- Purpose: inside a tiller's gear case, it turns a small hand movement into the sliding of a dog clutch.
- Datum: the axis of the upright shifter shaft.
- The shaft's lower end is 15.94 mm across and 8 mm long, below a 22 mm shoulder.
- The clutch collar slides on a horizontal shaft that passes 84 mm away. Its groove is 10.6 mm wide and takes a 10 mm pin pointing down.
- The collar must travel 10 mm.
- A gear wheel, 168 mm across, turns beside the arm. Its near face is 25 mm to one side of the datum.
- The pin meets up to 290 N, about 38 mm below the shaft's lower end.
- Constant oil splash, no adjustment in service.
- One per machine, 300 a year.

With 84 mm between shaft and pin, 10 mm of travel needs only asin(10/84) = 6.8 degrees of turn. The pin leaves its straight path by 0.6 mm, along the groove, where it does no harm.

The arm is laser-cut from 8 mm S235, which matches the shaft's end and welds to it. Round the shaft its radius is 15 mm, which keeps it 10 mm from the gear wheel. It tapers to 11 mm at the pin.

The load of 290 N x 84 mm = 24 N m gives about 24 N/mm² across the 16.2 mm shaft hole.

The pin's hole is the critical feature, because the load tips the pin in only 8 mm of plate. That gives roughly 120 N/mm² of edge pressure. The hole is therefore reamed to 10 mm for a pressed pin, while the other hole stays as cut.

The model, in CadQuery:

```python
"""Shifter arm."""

import math
import cadquery as cq


def polar(radius, angle, centre=(0, 0)):
    return centre[0] + radius * math.cos(math.radians(angle)), centre[1] + radius * math.sin(math.radians(angle))


ROD_D = 16
SHIFTER_U = 84
ROD_END_R = 15
SHIFTER_END_R = 11

# the angle at which the straight sides touch both round ends
touch = math.degrees(math.acos((ROD_END_R - SHIFTER_END_R) / SHIFTER_U))

result = (
    cq.Workplane("XY")
    .moveTo(*polar(ROD_END_R, -touch))
    .lineTo(*polar(SHIFTER_END_R, -touch, (SHIFTER_U, 0)))
    .threePointArc((SHIFTER_U + SHIFTER_END_R, 0), polar(SHIFTER_END_R, touch, (SHIFTER_U, 0)))
    .lineTo(*polar(ROD_END_R, touch))
    .threePointArc((-ROD_END_R, 0), polar(ROD_END_R, -touch))
    .close()
    .extrude(8)
    .faces(">Z")
    .workplane(origin=(0, 0, 0))
    .hole(ROD_D + 0.2)
    .pushPoints([(SHIFTER_U, 0)])
    .hole(10)
)
```
